- Connects a gripping jaw to the rod that pushes it, and to a guide rod beside it.
- Datum: the push rod's axis. The rod is a 20 mm steel tube and reaches 10 mm into the jaw's back, with 0.5 mm of air at its end.
- Guide rod: 10 mm thick with an M8 end, parallel to the push rod and 27 mm from it.
- The jaw's back is flat aluminium, 45 mm high and 140 mm wide, and can be tapped.
- Forces: 2 kN peak along the rod, both ways. A side load of 330 N acts up to 73 mm in front of the jaw's back.
- The rod must not turn in the joint.
- Surroundings: sea water, grit from the chain.
- Quantity: 8 a year.

The rod doesn't bottom in the jaw, so this plate must carry the whole 2 kN. A 6 mm spring pin crosses plate and rod, and also stops the rod from turning. With two sections of about 18 mm2 it sees 2,000/36 = 56 MPa.

The pin sets the thickness: 12 mm leaves 3 mm of aluminium on either side of its hole. The plate is 64 mm wide, so a 60 mm pin lies fully inside.

Four M6 screws fix the jaw at 22 mm to the sides and 12 mm above and below the axis. The side load tips the jaw by 330 x 0.073 = 24 N m, which puts 1 kN on a pair of screws 24 mm apart. They also clear the pin by almost 6 mm.

A 20 mm wide tower carries the guide rod's M8 thread. I mill the outline from 6061-T6, with R4.5 where the tower meets the body, then tumble and anodise it.

CAD program (build123d, mm):

```python
"""Yoke."""

from build123d import *

CLEAR = {2.5: 2.9, 3: 3.4, 4: 4.5, 5: 5.5, 6: 6.6, 8: 9}
DOWELS = {"Track dowel": (5, 24), "Cross pin": (4, 20), "Yoke pin": (6, 60)}  # slotted spring pins
JAW_ROD_D = 20
GUIDE_AT = 27
GUIDE_THREAD = 8
TOWER_W = 20
YOKE_T, YOKE_W, YOKE_H = 12, 64, 40
YOKE_SCREWS = [(x, y) for x in (-22, 22) for y in (-12, 12)]
YOKE_PIN_D = DOWELS["Yoke pin"][0]


def tower_outline(width, low, high):
    """A block about the actuator's axis, with a tower that holds the guide rod."""
    with BuildSketch() as outline:
        with Locations((0, low)):
            Rectangle(width, high - low, align=(Align.CENTER, Align.MIN))
            Rectangle(TOWER_W, GUIDE_AT + TOWER_W / 2 - low, align=(Align.CENTER, Align.MIN))
        fillet([v for v in outline.vertices() if abs(v.X) < TOWER_W and v.Y < GUIDE_AT], 4.5)
        fillet(outline.vertices().group_by(Axis.Y)[-1], 6)
    return outline.sketch


ROD_SEAT = JAW_ROD_D + 0.04

with BuildPart() as yoke:
    extrude(tower_outline(YOKE_W, -YOKE_H / 2, YOKE_H / 2), YOKE_T, dir=(0, 0, 1))
    Hole(ROD_SEAT / 2)
    with Locations(*YOKE_SCREWS):
        Hole(CLEAR[6] / 2)
    with Locations((0, GUIDE_AT)):
        Hole(GUIDE_THREAD / 2)
    with Locations(Pos(0, 0, YOKE_T / 2) * Rot(0, 90, 0)):
        Hole(YOKE_PIN_D / 2)

result = yoke.part
```
